A heavy frame that carries a palletizer's sliding plates rests at its four corners on brackets on the tower's posts, 120 brackets a year. Take as datum the post's outer face and the frame's side face, which lies 4 mm short of the post's edge: the frame's lug comes down on the bracket with a 15.9 mm thick slotted foot, bolted from above by two M16 x 35 bolts with 3 mm washers, 30 and 78 mm out from the post and 62 mm from the frame's face. Frame, machinery and bags together weigh about 1,200 kg, and two diagonal corners may have to carry it all until the frame is levelled.

Each seat normally carries 3 kN, and 6 kN if the frame rocks on two corners. The bolts go in from above, so the seat itself can hold the thread and needs no nuts below.

A flat S235 block, 105 x 94 x 19.05 mm, does both jobs. It is laser-cut, drilled and tapped, then welded to the post. The bolts enter 35 − 3 − 15.9 = 16 mm, a full M16 diameter, within the thickness. At 54 mm mean reach, 6 kN bends the root with 324 Nm; over 94 x 19.05² / 6 = 5,690 mm³ that is 57 MPa, so no gusset is needed.

The seat starts 6 mm from the frame's face, so the frame can shift in its slots without touching it. The 105 mm reach leaves 27 mm beyond the outer bolt.

CAD program (CadQuery, mm):

```python
"""Track seat."""

import cadquery as cq

T19 = 19.05
TRACK_GAP = 4  # to the posts on each side
TRACK_BOLTS = [(30, 62), (78, 62)]

seat = (
    cq.Workplane("XY")
    .workplane(offset=-T19 / 2)
    .moveTo(0, TRACK_GAP + 2)
    .lineTo(105, TRACK_GAP + 2)
    .lineTo(105, 100)
    .lineTo(0, 100)
    .close()
    .pushPoints(TRACK_BOLTS)
    .circle(16 / 2)
    .extrude(T19)
)

result = seat
```
